We need the plate on which a wind turbine's generator stands. Datum: the generator's axis, with the plate's upper face at z = 0.

The generator's aluminium housing sits on that face. Its outline at the widest is a 145 mm circle with four bosses, 12.5 mm across, centred on a 142 mm circle at 90 degrees and blended into the first circle with a radius of 6 mm. From there down its sides lean in by 1 degree, so at the plate it is 0.6 mm smaller all round. An M5 screw comes down through each boss and reaches z = -17; it pulls with about 4 kN, and should hold without a second person below. The housing's middle, 41.5 mm across, dips through the plate.

A steel tube of 50.8 mm outside diameter carries the plate, and ends at z = -3. The two become one piece, and nothing may stand above z = 0.

In a storm 748 N pushes sideways at z = 110. The plate is out in the rain, and should not show beyond the housing. 5,000 a year.

A flat outline with one large hole, 5,000 times a year, suits blanking from sheet. S235 welds to the tube, and zinc plating after welding keeps the rain off.

The outline stays 0.5 mm inside the housing's widest, so the plate does not show from above; at the housing's foot its edge stands out by 0.1 mm. The hole is 51.2 mm, so the tube slips in. As the tube stops 3 mm short of the upper face, the plate can be welded on both sides with the upper bead sunk below the seat.

The storm's moment of 82 N m, taken by one screw on each side, is 580 N, 46 mm out from the tube: about 80 MPa in a 50 mm strip of the 6.35 mm plate.

The same thickness holds nearly eight turns of M5 thread, so the screws tighten into the plate from above; their ends take plain nuts, which lock them. The holes leave only about 3 mm of metal to the edge, half the plate's thickness. They are therefore drilled and tapped, not punched.

The part in FreeCAD (millimetres):

```python
"""Neck plate. Its underside is at z = 0 here; the upper face, the brief's datum, is at z = 6.35."""

import math
import FreeCAD as App
import Part
from FreeCAD import Vector

LEAD_IN = 0.5  # the outline's inset from the housing's widest
NECK_D = 50.8
NECK_PLATE_T = 6.35
NECK_PLAY = 0.4
CASE_D = 145
BOLTS = 4
BOLT_PCD = 142
BOLT_THREAD = 5
BOSS_D, BOSS_BLEND = 12.5, 6

Z = Vector(0, 0, 1)


def polar(radius, angle):
    return Vector(radius * math.cos(angle), radius * math.sin(angle), 0)


def case_outline(inset):
    """The housing from above: a circle with four screw bosses."""
    case_r = CASE_D / 2 - inset
    boss_r = BOSS_D / 2 - inset
    blend_r = BOSS_BLEND + inset
    boss = Vector(BOLT_PCD / 2, 0, 0)

    # The blend touches the case circle and the boss from outside
    to_case, to_boss = case_r + blend_r, boss_r + blend_r
    a = math.acos((to_case**2 + boss.x**2 - to_boss**2) / (2 * to_case * boss.x))
    centre = polar(to_case, a)
    on_case = polar(case_r, a)
    on_boss = boss + (centre - boss) * (boss_r / to_boss)
    inward = (on_case - centre) + (on_boss - centre)
    on_blend = centre + inward * (blend_r / inward.Length)

    def below(p):
        return Vector(p.x, -p.y, 0)

    # One boss with its blends, then the case arc to the next boss
    pitch = 2 * math.pi / BOLTS
    section = [
        Part.Arc(below(on_case), below(on_blend), below(on_boss)).toShape(),
        Part.Arc(below(on_boss), boss + Vector(boss_r, 0, 0), on_boss).toShape(),
        Part.Arc(on_boss, on_blend, on_case).toShape(),
        Part.Arc(on_case, polar(case_r, pitch / 2), polar(case_r, pitch - a)).toShape(),
    ]
    edges = [e.rotated(Vector(), Z, i * 360 / BOLTS) for i in range(BOLTS) for e in section]
    return Part.Face(Part.Wire(edges))


outline = case_outline(LEAD_IN)
plate = outline.extrude(Vector(0, 0, NECK_PLATE_T))

holes = [Part.makeCylinder((NECK_D + NECK_PLAY) / 2, NECK_PLATE_T + 2, Vector(0, 0, -1))]
for i in range(BOLTS):
    position = polar(BOLT_PCD / 2, 2 * math.pi * i / BOLTS)
    holes.append(Part.makeCylinder(BOLT_THREAD / 2, NECK_PLATE_T + 2, position - Z))
plate = plate.cut(Part.makeCompound(holes))

result = plate
Part.show(result)
```
